- Stiffener behind the final drive of a crawler track. It leads the chain's overhung pull from the frame's side plate to the arm that holds the frame to the hull.
- Side plate: 20 mm thick and about 380 high. The chain pulls with 93 kN at peak, 125 mm beyond the plate's far face.
- Datum: the drive's axis. Ten M20 screw heads stand round it and reach out to radius 192; a motor passes through the middle.
- Hull arm: a box 160 high, centred on the axis's height, with 18 mm corner radii. Its near face is 451 mm away. It is 105 long, from the side plate to a wider flange that bolts to the hull.
- The side plate's rim lies at radius 228 round the drive.
- Mud and stones. 20 a year.

The pull has to pass round the motor, so the stiffener is a U: a strip of 20 mm S355, 100 mm wide, standing on edge on the side plate. It is cut flat and rolled to a 215 mm outer radius, which is gentle for this thickness. A welded box of flat pieces would put seams where the load turns.

Its outer face lies 220 mm from the axis and leaves 8 mm of side plate for the weld. Its inner face, at 200, clears the screw heads by about 8 mm.

The legs close in to 60 mm above and below the axis, so they land on the flat of the arm and not on its corner radii.

Plate and legs together have a section modulus of about 146 cm³. The overhung pull of 14.5 kNm gives 99 N/mm² of tension at the legs' free edges. The direct load presses the drive toward the arm and takes off 8 there, which leaves 91.

CAD program (build123d, mm):

```python
"""Drive cowl. Rolled round the final drive: it takes the chain's pull, which lies beside the frame's side, to the outrigger."""

import math
from build123d import *

CHAIN_PITCH, LINKS, SPROCKET_TEETH = 190, 40, 21
AXLE_X = (LINKS - SPROCKET_TEETH / 2) * CHAIN_PITCH / 4
FRAME_T = 20
COWL_R, COWL_H, OUTRIGGER_W, OUTRIGGER_H = 220, 100, 300, 160
MOUNT_X = 800


def band(corners, t, side):
    """The section of a bent strip, t thick, on one side of a line."""
    with BuildSketch() as shape:
        with BuildLine():
            FilletPolyline(*[c[:2] for c in corners], radius=[c[2] for c in corners[1:-1]])
            offset(amount=t, side=side)
        make_face()
    add(shape.sketch)


def both_sides(*corners):
    """An outline that is symmetric about its x axis, from the corners of one half."""
    return [*corners, *[(c[0], -c[1], *c[2:]) for c in reversed(corners)]]


reach, root = AXLE_X - MOUNT_X - OUTRIGGER_W / 2, OUTRIGGER_H / 2 - 20
lean = math.asin(COWL_R / math.hypot(reach, root)) - math.atan2(root, reach)
with BuildPart() as cowl:
    with BuildSketch(Plane.XZ):
        band(both_sides((reach, root), (-COWL_R, root + (reach + COWL_R) * math.tan(lean), COWL_R - 5)), FRAME_T, Side.LEFT)
    extrude(amount=COWL_H / 2, both=True)

result = cowl.part
```
